This is the long member of a drone's landing leg. It stands 26° from plumb between a metal socket above and a plastic fitting that holds the skid. Datum: floor of the lower fitting, along the leg.

- Lower fitting: 25 mm bore, 23 mm deep, clamped. A key crosses its floor from wall to wall, 2.85 mm wide and 5 mm high, with 0.4 mm chamfers along its top.
- Upper socket: 25 mm bore, 35 mm deep, clamped. Its floor is at 315 mm.
- A spring collar, also bored 25 mm, clamps on between them.
- A 3 g landing puts 118 N upward on the skid: 15 N m of bending at the upper socket's mouth.
- Landing on the skid's heel raises that to 26 N m, and twists the lower end by 10.3 N m. The clamp may creep, so the key must hold it.
- A servo lifts the leg, so keep it light. 2,000 a year.

Three clamps grip the same 25 mm, so a parallel tube is the natural form. Laminate tube is light. Bought ground to 25 mm, at most 0.05 mm under and never over, it slides into the bores and needs only sawing to 315 mm.

A 2 mm wall gives a section modulus of 770 mm³, so the worst landing bends it with 26,000 / 770 = 34 MPa at the upper socket. The laminate carries that, and the wall is firm enough to be clamped.

The lower end has a notch, 3 mm wide and 5.5 mm deep, sawn straight across both walls. It leaves 0.15 mm beside the key and 0.5 mm above it, so the tube stands on the fitting's floor and not on the key. The heel landing's twist divides between the two walls: 10.3 N m / 23 mm = 448 N on each, about 49 MPa over 2 × 4.6 mm of contact. One pass of a slitting saw cuts both sides in line.

The part in build123d (millimetres):

```python
"""Leg tube. z = 0 is the notched end, which stands on the lower fitting's floor."""

from build123d import *

LEG_D = 25
LEG_WALL = 2
LEG_L = 343
SOCKET_FLOOR = 17
TEE_FLOOR = 11
NOTCH_W = 3
NOTCH_DEEP = 5.5


def outline(points, plane=Plane.XY, radius=0):
    with BuildSketch(plane) as sketch:
        Polygon(*points, align=None)
        if radius:
            fillet(sketch.vertices(), radius)
    return sketch.sketch


def panel(x0, x1, y0, y1, plane=Plane.XY, radius=0):
    return outline([(x0, y0), (x1, y0), (x1, y1), (x0, y1)], plane, radius)


def tube(d, wall, length):
    with BuildPart() as part:
        with BuildSketch():
            Circle(d / 2)
            Circle(d / 2 - wall, mode=Mode.SUBTRACT)
        extrude(amount=length)
    return part.part


blank = tube(LEG_D, LEG_WALL, LEG_L - SOCKET_FLOOR - TEE_FLOOR)
with BuildPart() as part:
    add(blank)
    extrude(panel(-NOTCH_W / 2, NOTCH_W / 2, -LEG_D, LEG_D), NOTCH_DEEP, mode=Mode.SUBTRACT)

result = part.part
```
